Behind the lift-off track block of a peristaltic pump head, one part must carry the rear ends of two 4 mm lever pivots at (±27, 36) and keep the block upright, in mm from the rotor's axis, x across and y up. Two catch pins on the fixed base, at (±27, 29.5) when the block is shut, have a neck 4 in diameter and 2 long under a 6 mm head; the block stands up to 8.8 higher on a thick tube, dips 0.2 while closing, and lifts off upward. There is 2 mm of depth between base and levers, within x = ±40 and y = 5 to 43.3, above a track wall whose back has a radius of 26.3, and the base has a groove 18 wide and 4 deep above y = 28; each pivot pushes down with 50 N, or sideways with 300 N if a shut lever is forced, and 3,000 a year must stand 70% ethanol.

Only 2 mm of depth is free, and a forced lever pushes its pivot sideways with 300 N. In a 1.5 mm sheet that is 300 / (4 × 1.5) = 50 MPa on the hole's edge, which is easy for stainless 304 but close to the yield stress of most unfilled plastics. The blank is laser-cut, and the pivot holes are then reamed to 4.03, which leaves the pins only about 0.03 of play.

Two slots, 4.6 wide, run on the catch pins' necks with 0.3 of play a side. The 6 mm heads overlap them by 0.7 a side, so the block cannot tip forward, even 8.8 up on a thick tube. Each slot ends 0.2 above the neck, which allows the dip and then stops the block. The slots flare at the bottom to find the pins as the block comes down.

The web between slot and pivot hole is 2.3 high and sees about 50 × 4.6 / 8 / 1.3 = 22 MPa. The lower edge follows the track's back at 26.3. Two 3.4 holes at (±5.3, 34) put the screw heads in the base's groove.

CAD program (CadQuery, mm):

```python
"""Yoke. Backs the track and carries the pivot pins' rear ends; its slots run behind the catch pins' heads"""

from math import cos, radians, sin
import cadquery as cq


def polar(r, angle):
    return cq.Vector(r * cos(radians(angle)), r * sin(radians(angle)))


def pair(x, y):
    return [(x, y), (-x, y)]


HEAD_WALL, PLAY = 2.5, 0.3
ROLLER_D = 12
ORBIT = 15.5
WRAP = 120
NIP = 2.3  # unloaded; play and give under the tube open it to 0.8 of two walls
TRACK_R = ORBIT + ROLLER_D / 2 + NIP
LEAD_OUT = polar(2 * TRACK_R, 90 - WRAP / 2)  # centre of the curve that leads the tube off the track
JAW_Y = LEAD_OUT.y - TRACK_R
PIVOT = cq.Vector(27, 36)
YOKE_HALF, YOKE_Y, YOKE_T, YOKE_EYE, YOKE_SCREWS = 37, (8, 43), 1.5, 4.03, pair(5.3, 34)
NECK = (4, 2)
CATCH_R = 6.5
DIP = 0.2
CATCH = PIVOT - cq.Vector(0, CATCH_R)


def track(height, grow=0):
    """All that lies under the track and its two lead-outs."""
    end, jaw = polar(TRACK_R + grow, 90 - WRAP / 2), JAW_Y + grow
    mid = LEAD_OUT + polar(TRACK_R - grow, 270 - WRAP / 4)
    return (
        cq.Workplane("XY")
        .moveTo(end.x, end.y)
        .threePointArc((mid.x, mid.y), (LEAD_OUT.x, jaw))
        .lineTo(60, jaw)
        .lineTo(60, -20)
        .lineTo(-60, -20)
        .lineTo(-60, jaw)
        .lineTo(-LEAD_OUT.x, jaw)
        .threePointArc((-mid.x, mid.y), (-end.x, end.y))
        .threePointArc((0, TRACK_R + grow), (end.x, end.y))
        .close()
        .extrude(height)
    )


way = NECK[0] + 2 * PLAY
slot_y = CATCH.y + DIP - PLAY

yoke = (
    cq.Workplane("XY")
    .moveTo(0, sum(YOKE_Y) / 2)
    .rect(2 * YOKE_HALF, YOKE_Y[1] - YOKE_Y[0])
    .extrude(YOKE_T)
    .edges("|Z").edges(">Y").fillet(8)
    .edges("|Z").edges("<Y").fillet(2)
    .cut(track(YOKE_T, HEAD_WALL))
)

for x, y in pair(CATCH.x, slot_y):
    slot = cq.Workplane("XY").moveTo(x, 0).slot2D(2 * y + way, way, 90).extrude(YOKE_T)
    mouth = (
        cq.Workplane("XY")
        .polyline([(x - 5, YOKE_Y[0]), (x + 5, YOKE_Y[0]), (x, YOKE_Y[0] + 9)])
        .close()
        .extrude(YOKE_T)
    )
    yoke = yoke.cut(slot).cut(mouth)

screws = cq.Workplane("XY").pushPoints(YOKE_SCREWS).circle(1.7).extrude(YOKE_T)
eyes = cq.Workplane("XY").pushPoints(pair(PIVOT.x, PIVOT.y)).circle(YOKE_EYE / 2).extrude(YOKE_T)

result = yoke.cut(screws).cut(eyes)
```
